To set the width of cut, a saw head is shifted 30 mm either way from mid travel with a spanner, 4 mm a turn and against 200 N; the part that does this turns in the head and works in a nut fixed to the frame. Distances run outward along its axis from the middle of a T-slot in the head at mid travel: the slot is 6.3 mm wide and 30 long, its 11.4 mm neck opens through the head's end at 9, the nut's Tr16 x 4 thread, with a 12 mm core, lies from 41 to 65, and a 17 mm clearance bore runs on to the nut's end at 97. The part enters the nut from the head's side before the head is lowered over it, may reach out to 245, and works in abrasive dust; two heads a machine make 60 a year.

The screw must push and pull the head, and still offer its spanner end outside the nut when the head is fully in. It is turned from C45, with stem, thread and neck cut against the tailstock because it is slender: 160 mm long. The stem's end has a 60 degree centre for this, 4 mm across its mouth in a 7 mm face: with a flat end, the 154 mm beyond the head, 14 times the stem's diameter, would spring away from the tool.

A head 22 mm across and 6 thick turns in the 6.3 mm slot, so it adds only 0.3 mm to the thread's play on reversing. The 11 mm neck behind it passes the slot's 11.4 mm opening.

The Tr16 x 4 thread is 84 mm long: 24 for the nut and 60 for the travel. It starts 2 mm too far out to fill the nut at every setting: with the head fully out, about 19 mm of full thread engage, still ample for 200 N. Beyond it the stem is again 11 mm, which slips through the nut's 12 mm core when the screw is put in from the head's side.

The last 25 mm are milled to an 8 mm square. With the head 30 mm inward, the square still begins 5 mm outside the nut, so a spanner always reaches it.

CAD program (CadQuery, mm):

```python
"""Adjusting screw. Z runs outward from the inner face of its head, 3 mm inward of the middle of the T-slot.

ADJUSTER_X and ADJUSTER_END are the places of its two ends from the middle of the machine.
"""

from math import radians, tan
import cadquery as cq

LEAD = 4
FLANK_ANGLE, ROOT_PLAY, FLANK_PLAY = 30, 0.25, 0.1
ADJUSTER_D = 16
ADJUSTER_THREAD = (16, 100)
ADJUSTER_X, ADJUSTER_END = 547, 707
ADJUSTER_L, STEM_D, SQUARE, SQUARE_L = ADJUSTER_END - ADJUSTER_X, 11, 8, 25
CENTRE_HOLE = (4, 2, 4)  # 60 degree centre for the tailstock: mouth, pilot, depth
TEE_D = 22
TEE_T = 6


def turn(profile):
    """Revolves corners (diameter, z) about Z."""
    return cq.Workplane("XZ").polyline([(d / 2, z) for d, z in profile]).close().revolve(360, (0, 0), (0, 1))


def groove_width(depth):
    """Of a trapezoidal thread, so far under its pitch line."""
    return LEAD / 2 + FLANK_PLAY - 2 * depth * tan(radians(FLANK_ANGLE / 2))


def trapezoid_thread(body, d, first, turns):
    """Cuts a right-hand 30 degree thread along Z, from lead number first on."""
    pitch_r = d / 2 - LEAD / 4
    depths = LEAD / 4 + ROOT_PLAY, -LEAD / 4 - 0.3
    root, mouth = (pitch_r - depth for depth in depths)
    narrow, wide = (groove_width(depth) / 2 for depth in depths)
    groove = (
        cq.Workplane("XZ")
        .polyline([(root, -narrow), (mouth, -wide), (mouth, wide), (root, narrow)])
        .close()
        .sweep(cq.Workplane(obj=cq.Wire.makeHelix(LEAD, LEAD, pitch_r)), isFrenet=True, transition="transformed")
        .val()
    )
    for odd in (0, 1):
        grooves = (
            cq.Workplane("XY")
            .pushPoints([(0, 0, k * LEAD) for k in range(first + odd, first + turns, 2)])
            .eachpoint(lambda place: groove.moved(place))
        )
        body = body.cut(grooves)
    return body


def adjusting_profiles():
    """The threaded length; then head, neck and stem."""
    (start, end), crest = ADJUSTER_THREAD, ADJUSTER_D - 0.1
    edge = (crest - STEM_D) / 2
    mouth, pilot, depth = CENTRE_HOLE
    centre = [(mouth, ADJUSTER_L), (pilot, ADJUSTER_L - (mouth - pilot) / 2 / tan(radians(30))), (pilot, ADJUSTER_L - depth), (0, ADJUSTER_L - depth)]
    return ([(0, start), (STEM_D, start), (crest, start + edge), (crest, end - edge), (STEM_D, end), (0, end)],
            [(0, 0), (TEE_D - 1, 0), (TEE_D, 0.5), (TEE_D, TEE_T), (STEM_D, TEE_T), (STEM_D, ADJUSTER_L - 2), (STEM_D - 4, ADJUSTER_L), *centre])


def make_adjusting_screw():
    (threaded, plain), (start, end) = adjusting_profiles(), ADJUSTER_THREAD
    piece = trapezoid_thread(turn(threaded), ADJUSTER_D, start // LEAD - 1, (end - start) // LEAD + 2)
    piece = piece.union(turn(plain))
    # Square for a spanner
    around_square = (
        cq.Workplane("XY", origin=(0, 0, ADJUSTER_L))
        .circle(STEM_D)
        .rect(SQUARE, SQUARE)
        .extrude(-SQUARE_L)
    )
    return piece.cut(around_square)


result = make_adjusting_screw()
```
